Job: a removable cap over the plugs of a motor that lies across a robot's wrist. Datum is the motor's axis at the joint face, x toward the tool, z across.

The wrist's outline at the joint runs from about x -84 to 70 and is at most 150 wide; the cap's curved outside should continue it. The wrist offers two M5 threads, 12 deep, at x -39, z ±50, and a round opening of 112 mm about the axis. The plugs stop 5 mm short of the joint. In front, the swivelling head sweeps past, so stay behind x 85.

There's no working load, only knocks and coolant mist. The joint is bedded in liquid gasket. The cap comes off whenever the wrist is unplugged. 400 a year.

What matters here is a curved outside that meets the wrist flush, at low weight and without a die. That makes it a sand casting in A356, with one core, a milled joint face and drilled holes.

The cap is about 154 mm long and stands up to 39 mm high, with a low rib along its crown. A round hollow, 104 mm wide at the joint and 21 deep, lies over the motor's opening. It takes weight out and gives the plugs room to spare. The roof over it is about 17 mm thick.

Both M5 screws have about 5 mm of metal under sunk heads: 7 mm from counterbore to well, less 2 for the cone that the well's drill leaves. Wells of 13 × 5 mm in the joint face hide the screws that hold the casting while that face is milled.

The two threads lie toward the back, so the front rim is 109 mm from the nearest screw line and nothing clamps it. Its tightness against mist has to be tested.

The model, in CadQuery:

```python
"""Motor cap. The origin lies on the head's swivel axis, in the middle of the wrist: the brief's datum is at x -245, y -100, and the cap's outside faces -y."""

import math
import cadquery as cq

FOREARM_LENGTH = 1035
STOCK = 3  # on every machined face of a casting
SCREW_HOLE, SCREW_COUNTERBORE = 5.5, 11  # M5
MODULE = 1.25
PINION = 24
IDLER = 70
WHEEL = 88
FOREARM_END = 672
WRIST_BACK = FOREARM_END - FOREARM_LENGTH
WRIST_FRONT = -168
FORK_R = 86
WRIST_ROWS = [(WRIST_BACK - STOCK, 95, 95, 95, 2, 2), (-345, 96, 97, 95, 2, 2), (-326, 101, 103, 93, 2.2, 2.2), (-312, 119, 112, 91, 2.8, 2.5), (-294, 132, 128, 89, 3.2, 2.9), (-268, 137, 146, 88, 3.3, 3.4),
              (-225, 138, 151, 89, 3.2, 4.8), (-160, 136, 150, FORK_R, 2.9, 5), (-80, 136, 150, FORK_R, 3, 5.5)]
IDLER_X = [-MODULE * (WHEEL + IDLER) / 2, -MODULE * (WHEEL + 3 * IDLER) / 2]
A5_MOTOR_X = IDLER_X[1] - MODULE * (IDLER + PINION) / 2
CAP_Y, CAP_ROOM = -100, 21
CAP_SCREWS = [(-284, z) for z in (-50, 50)]
CAP_RIDGE = [(-262, 2, 137), (-245, 5, 139), (-225, 5, 139), (-200, 2, 137)]


def polar(r, degrees):
    return r * math.cos(math.radians(degrees)), r * math.sin(math.radians(degrees))


def section(x, y0, y1, z0, z1, upper, lower, mid):
    """An outline across X, widest at mid. upper, lower: 2 an ellipse, 3 full, 6 nearly square."""
    y, half, edges = (y0 + y1) / 2, (y1 - y0) / 2, []
    for high, power in ((z1 - mid, upper), (z0 - mid, lower)):
        turns = [k * math.pi / 400 for k in range(401)]
        rise = [abs(math.sin(t)) ** (2 / power) if 0 < k < 400 else 0 for k, t in enumerate(turns)]
        fine = [cq.Vector(x, y + half * math.copysign(abs(math.cos(t)) ** (2 / power), math.cos(t)), mid + high * r) for t, r in zip(turns, rise)]
        run = [0]
        for a, b in zip(fine, fine[1:]):
            run.append(run[-1] + (b - a).Length)
        points = [fine[0]]
        for k in range(1, 14):
            s = run[-1] * k / 14
            i = max(j for j, length in enumerate(run) if length <= s)
            points.append(fine[i] + (fine[i + 1] - fine[i]) * ((s - run[i]) / (run[i + 1] - run[i])))
        points.append(fine[-1])
        ways = [cq.Vector(0, 0, math.copysign(run[-1] / 14, sign * high)) for sign in (1, -1)]
        edges.append(cq.Edge.makeSpline(points, tangents=ways, parameters=[float(k) for k in range(15)], scale=False))
    return cq.Wire.assembleEdges(edges)


def even(rows, count):
    """Rows at even steps, on curves that pass through the given ones and never overshoot them."""
    steps = [math.hypot(b[0] - a[0], max(abs(v - u) for u, v in zip(a[1:5], b[1:5]))) for a, b in zip(rows, rows[1:])]
    rates = [[(v - u) / h for u, v in zip(a, b)] for a, b, h in zip(rows, rows[1:], steps)]
    slopes = [rates[0], *([2 * p * q / (p + q) if p * q > 0 else 0 for p, q in zip(a, b)] for a, b in zip(rates, rates[1:])), rates[-1]]
    for i in range(count):
        s, k = i * sum(steps) / (count - 1), 0
        while k < len(steps) - 1 and s > steps[k]:
            s, k = s - steps[k], k + 1
        t, h = s / steps[k], steps[k]
        yield [(1 + 2 * t) * (1 - t) ** 2 * a + t * (1 - t) ** 2 * h * p + t * t * (3 - 2 * t) * b + t * t * (t - 1) * h * q for a, b, p, q in zip(rows[k], rows[k + 1], slopes[k], slopes[k + 1])]


OUTWARD = cq.Plane(origin=(0, 0, 0), xDir=(1, 0, 0), normal=(0, -1, 0))  # rows along x, their upper side toward -y


def skin(rows, count):
    """A smooth solid through rows (x, y0, y1, z0, z1, upper, lower, mid)."""
    wires = [section(*row).moved(OUTWARD.location) for row in even(rows, count)]
    return cq.Workplane(obj=cq.Solid.makeLoft(wires))


def ridge(rows):
    """A low rib along the crown of a skin, on its side toward -y."""
    return skin([(x, -half, half, crest - 5, crest, 2, 2, crest - 2.5) for x, half, crest in rows], 12)


def wrist_skin():
    tip = [(u, 136, 150, half, 3, 5.5) for u, half in (polar(FORK_R, 90 - a) for a in (0, 22, 42, 58, 72, 82))]
    return skin([(x, -half, half, -far, near, a, b, -max(0, far - 95) / 2) for x, near, far, half, a, b in WRIST_ROWS + tip], 40)


COVER_GRIP = 7  # from the head of every cover's screw to the well, whose drill's cone takes some of it
COVER_WELL = 5  # in a cover's joint face, round each hole: sinks the head of a screw that holds it while that face is milled
WELL_R = 13 / 2
HSS_POINT = 118

# The wrist's outside, cut off in front by the room for the head
side = [(-400, -150), (WRIST_FRONT - 22, -150), (WRIST_FRONT - 3, -85), (-400, -85)]
cap = wrist_skin().intersect(cq.Workplane("XY").polyline(side).close().extrude(120, both=True))
cap = cap.faces(">X").edges("not |Z").fillet(8)

# Joint face
cap = cap.cut(cq.Workplane("XZ", origin=(-200, CAP_Y, 0)).rect(400, 240).extrude(-50))

cap = cap.union(ridge(CAP_RIDGE))

# Room for the motor
room = (
    cq.Workplane("XY", origin=(A5_MOTOR_X, CAP_Y, 0))
    .polyline([(0, 5), (53, 5), (49, -CAP_ROOM), (0, -CAP_ROOM)])
    .close()
    .revolve(360, (0, 0), (0, 1))
    .faces("<Y")
    .edges()
    .fillet(10)
)
cap = cap.cut(room)

# Screw holes: drilled from the joint face, where each has a well, and counterbored from outside
seat = COVER_GRIP + COVER_WELL
cone = (WELL_R - SCREW_HOLE / 2) / math.tan(math.radians(HSS_POINT / 2))
screw_hole = (
    cq.Workplane("XY")
    .polyline([
        (0, STOCK + 1),
        (WELL_R, STOCK + 1),
        (WELL_R, -COVER_WELL),
        (SCREW_HOLE / 2, -COVER_WELL - cone),
        (SCREW_HOLE / 2, -seat),
        (SCREW_COUNTERBORE / 2, -seat),
        (SCREW_COUNTERBORE / 2, -seat - 18),
        (0, -seat - 18),
    ])
    .close()
    .revolve(360, (0, 0), (0, 1))
)
for x, z in CAP_SCREWS:
    cap = cap.cut(screw_hole.translate((x, CAP_Y, z)))

result = cap
```
